- Closes a slit socket onto the tube of a folding drone arm.
- Socket: 44 mm outside, 40.15 mm bore, with a 2.4 mm slit along its underside. The tube in it is 40 mm.
- A 4 mm spring pin, 45 mm long, crosses socket and tube level through their axis, 9 mm from the socket's mouth. It must also hold the ring.
- On half of the sockets a hand-operated sleeve with a 44.3 mm bore slides toward the mouth. The ring must stop it no more than 20 mm from there.
- The arm's bending moment at the socket is up to 160 N m.
- Outdoor use; removable with a hand key.
- 1,200 a year, twelve to an aircraft.

To grip, the socket must close by 0.15 mm in diameter, which is about 0.5 mm round its circumference. A ring in two halves with two M4 screws does this, and its two 3.2 mm gaps leave plenty of travel.

The ring is 18 mm wide with a 3.5 mm wall. The pin passes through its middle and ends 0.5 mm below its surface on each side, so nothing catches a hand. Its 51 mm outside stands 3.35 mm proud of the sleeve's bore all round, which makes a solid stop.

A 45 mm pin does not hold the ring. It is only 1 mm longer than the socket is wide, so 0.5 mm of it enters the ring on each side, and that is all chamfer. The pin's designer is therefore asked for a pin 50 mm long, which enters the ring by 3 mm on each side. A 48.5 mm ring would leave its ends 0.75 mm proud, hence the 51 mm. The screws lie 30 mm from the axis, which keeps their heads 0.5 mm clear of the corners.

No key draws a spring pin, so a ring in one piece would come off only after the pin was driven out with a punch. The two halves need no punch: a hand key undoes the screws, and each half lifts off sideways, along the pin. After 3 mm it is clear of the pin, which stays in the socket. The halves' holes are 4.5 mm, because the free ends of a spring pin open to a little over 4 mm. The pin is driven in first, until 3 mm stands out on each side, and the halves go on over its ends.

One pair of lugs hangs underneath, in line with the socket's slit, so both gaps close together. The other pair stands on top. Each screw runs clear through one half and threads into the other. The halves are alike, one turned half round the tube from the other, so an aircraft takes 24 halves and 24 screws, and a year 2,400 of each.

The outline is milled from 6061-T6 flat bar. The corners between lug and ring have a 3.3 mm radius, which a 6.35 mm cutter can follow. Paint finishes it.

The model of one half, in FreeCAD:

```python
"""One half of the clamp ring; the other is the same, turned half round x. The socket's axis is x and z is up; the origin is in the ring's middle, 9 mm from the socket's mouth."""

import math
import FreeCAD as App
import Part
from FreeCAD import Vector

CLEAR = {3: 3.4, 4: 4.5, 5: 5.5, 6: 6.6}
MILL_R = 3.3
RING_L, RING_D, RING_BORE, RING_LUG, RING_SCREW_Z, LUG_HALF, RING_SLIT = 18, 51, 44, 34.5, -30, 9, 3.2
CROSS_PIN_D = 4
LUG_R = 1


def rod(a, b, d):
    way = b - a
    return Part.makeCylinder(d / 2, way.Length, a, way)


def clamp_screw_holes(x, z):
    """Tapped in the lower lug, clear through the upper one."""
    return [
        rod(Vector(x, 0, z), Vector(x, LUG_HALF, z), 4),
        rod(Vector(x, 0, -z), Vector(x, LUG_HALF, -z), CLEAR[4]),
    ]


def point(y, z):
    """A point of the section, on the ring's end."""
    return Vector(-RING_L / 2, y, z)


# half the gap between the two halves, and where it meets the bore
slit = RING_SLIT / 2
bore_z = math.sqrt((RING_BORE / 2) ** 2 - slit ** 2)

# the fillet between lug and ring: its centre, and its end on the ring
fillet_y = LUG_HALF + MILL_R
fillet_z = math.sqrt((RING_D / 2 + MILL_R) ** 2 - fillet_y ** 2)
k = (RING_D / 2) / (RING_D / 2 + MILL_R)
ring_y, ring_z = k * fillet_y, k * fillet_z

# the middle of the fillet's arc
turn = (math.pi + math.atan2(-fillet_z, -fillet_y) + 2 * math.pi) / 2
mid_y = fillet_y + MILL_R * math.cos(turn)
mid_z = fillet_z + MILL_R * math.sin(turn)


def lug_edges(side):
    """The section's outline from the bore round a lug to the ring; side is 1 for the upper lug, -1 for the lower."""
    inner = point(slit, side * bore_z)
    tip = point(slit, side * RING_LUG)
    round_start = point(LUG_HALF - LUG_R, side * RING_LUG)
    round_mid = point(LUG_HALF - LUG_R + LUG_R * math.sqrt(0.5), side * (RING_LUG - LUG_R + LUG_R * math.sqrt(0.5)))
    round_end = point(LUG_HALF, side * (RING_LUG - LUG_R))
    fillet_start = point(LUG_HALF, side * fillet_z)
    fillet_mid = point(mid_y, side * mid_z)
    fillet_end = point(ring_y, side * ring_z)
    return [
        Part.LineSegment(inner, tip).toShape(),
        Part.LineSegment(tip, round_start).toShape(),
        Part.Arc(round_start, round_mid, round_end).toShape(),
        Part.LineSegment(round_end, fillet_start).toShape(),
        Part.Arc(fillet_start, fillet_mid, fillet_end).toShape(),
    ]


outside = Part.Arc(point(ring_y, ring_z), point(RING_D / 2, 0), point(ring_y, -ring_z)).toShape()
bore = Part.Arc(point(slit, -bore_z), point(RING_BORE / 2, 0), point(slit, bore_z)).toShape()
section = Part.Face(Part.Wire(lug_edges(1) + [outside] + lug_edges(-1)[::-1] + [bore]))

ring = section.extrude(Vector(RING_L, 0, 0))
for hole in clamp_screw_holes(0, RING_SCREW_Z):
    ring = ring.cut(hole)
ring = ring.cut(rod(Vector(0, 0, 0), Vector(0, RING_D, 0), CLEAR[CROSS_PIN_D]))  # lifts off the pin's end

result = ring
Part.show(result)
```
